The connector box in a robot's iron base is closed by a 6 mm steel plate, and the joint must keep out dust and splashes to IP54 in a hall full of oil mist. The box's mouth faces sideways, and is 208 mm wide and 79 mm high with 12 mm corner radii. Round it runs a rebate 5.7 mm wide and 1.6 mm deep, open toward the mouth. Eight M5 screws, 72 mm apart in two rows, pull the plate down onto the iron outside the rebate. An M4 screw of the battery box, which sits on the plate's outside, goes through the plate in a thread with sealant; it is centred on the mouth's lower edge and ends flush. Design the seal for 400 bases a year; it will be taken out and refitted at service.

Nitrile rubber stands the oil. The seal is a flat ring cut from 2 mm sheet, so the 1.6 mm rebate squeezes it by 0.4 mm, or 20%. The plate comes to rest on the iron, which means that a fitter can't crush the rubber by overtightening.

The ring is 5.5 mm wide and follows the mouth's edge. That leaves 0.2 mm to the rebate's outer wall, enough to drop it in. It won't stay there by itself: the upper run has nothing under it, and over the 184 mm between its corners such a strip sags by 3 mm or more, half out of its seat. So the fitter first puts a few dabs of mineral-oil grease in the rebate, most of them along the top, and they hold the ring, which weighs about 8 g, until the plate is on. Nitrile stands this grease as it stands the oil, and the same is done at each refitting. Squeezed rubber has to go somewhere, and here it bulges inward over the open edge.

All eight M5 screws lie outside the ring, so it has no holes that could leak or tear. The M4 thread takes 2 mm of the plate's face from the ring's inner edge, which leaves 3.5 mm to seal there. Laser cutting needs no die, and the plain outline can be cut again at any time as a spare.

The part in CadQuery (millimetres):

```python
"""Plate gasket."""

import cadquery as cq


def oblong(u0, v0, u1, v1, r, grow=0):
    return (
        cq.Workplane("XY")
        .center((u0 + u1) / 2, (v0 + v1) / 2)
        .rect(u1 - u0 + 2 * grow, v1 - v0 + 2 * grow)
        .extrude(GASKET)
        .edges("|Z")
        .fillet(r + grow)
    )


DECK_UNDER = 102
BOX_ROOM = (-104, 21, 104, DECK_UNDER - 2, 12)
GASKET = 2
GASKET_WIDE = 5.5

# dabs of grease hold it in the rebate until the plate is on
gasket = oblong(*BOX_ROOM, grow=GASKET_WIDE).cut(oblong(*BOX_ROOM))

result = gasket
```
